Our crawler's chain housing is a closed ring of bars between two flat plates 33 mm apart. The bottom bar and the upright end bar are 12 mm thick. They don't meet: a bevel takes 32 x 32 mm off the corner, and your part closes it.

Both neighbours end in 22.5° mitres. Each has an M4 thread along its own length, in the middle of its thickness and width, starting 1.5 mm behind the mitre.

Each plate is held to your part by two M4 countersunk screws, 12 mm either side of the part's middle and 6 mm in from its outside. A sealing cord in each plate presses on the part's edge, between 9.1 and 11.7 mm in from the outside.

Oil is inside, up to 10 m of water outside, and the corner gets knocked. 120 a year.

The cord needs support to 11.7 mm in, so 12 mm flat bar is just thick enough, and it matches the neighbours. I use 6061, sawn, then milled to 33 mm wide, because the cords seal on those two edges. The outside length is 32 × √2 = 45.3 mm, with a 22.5° mitre at each end.

A screw through each mitre draws it shut on its sealant. The neighbour's thread runs along the neighbour, so the hole here is tilted 45° to the bar. It is made with the part tilted in soft jaws. An 8 mm counterbore takes a button head in from outside; a cap head would stand out by over 1.5 mm. It leaves 3.5 mm under the head's middle, and 1.8 mm at the counterbore's outer edge, because the mitre slants.

The plates' threads are M4, 8.5 deep from each side. Their drill points end 10.5 mm in, and the counterbore starts at 12.5, so they are 2 mm apart in depth. They also lie side by side, and 3.8 mm of metal stays between them.

The model, in CadQuery:

```python
"""Corner bar."""

from math import cos, radians, sin, sqrt, tan
import cadquery as cq

SCREW = 4
COARSE = 0.7  # ISO 261
CLEAR = 4.5  # ISO 273, medium
POINT = 0.5 / tan(radians(70))  # length of a 140 deg drill point, in diameters


def polar(r, angle, z=0):
    return (r * cos(radians(angle)), r * sin(radians(angle)), z)


BAR_W = 33
BAR_T = 12
CASE_BEVEL = 32
MITRE = 22.5
CORNER_BAR_L = CASE_BEVEL * sqrt(2)
BAR_SCREWS = (-12, 12)
TAP_DEPTH = 8.5
MITRE_BACK, MITRE_GRIP, MITRE_START = BAR_T / 2 * tan(radians(MITRE)), 3.5, 13

# A length of flat bar, mitred toward its inside.
half, cut = CORNER_BAR_L / 2, BAR_T * tan(radians(MITRE))
corner = (
    cq.Workplane("XY")
    .polyline([(-half, 0), (half, 0), (half - cut, BAR_T), (-half + cut, BAR_T)])
    .close()
    .extrude(BAR_W)
)

# Side plate screws. Threads stand at their major diameter, over the tap drill's deeper hole.
core = SCREW - COARSE
core_depth = TAP_DEPTH + 2 * COARSE
tap = (
    cq.Workplane("XZ")
    .polyline([
        (0, 0),
        (SCREW / 2, 0),
        (SCREW / 2, TAP_DEPTH),
        (core / 2, TAP_DEPTH),
        (core / 2, core_depth),
        (0, core_depth + POINT * core),
    ])
    .close()
    .revolve(360, (0, 0), (0, 1))
)
for u in BAR_SCREWS:
    hole = tap.translate((u, BAR_T / 2, 0))
    corner = corner.cut(hole).cut(hole.mirror("XY", (0, 0, BAR_W / 2)))

# Mitre screws
for e in (-1, 1):
    along = cq.Vector(*polar(1, 90 - 45 * e))
    start = cq.Vector(e * (half - MITRE_BACK), BAR_T / 2, BAR_W / 2) - along * MITRE_START
    seat = cq.Workplane(cq.Plane(origin=start, xDir=(0, 0, 1), normal=along * -1))
    corner = (
        corner.copyWorkplane(seat)
        .pushPoints([(0, 0)])
        .cboreHole(CLEAR, 8, MITRE_START - MITRE_GRIP, MITRE_START + 1)
    )

result = corner
```
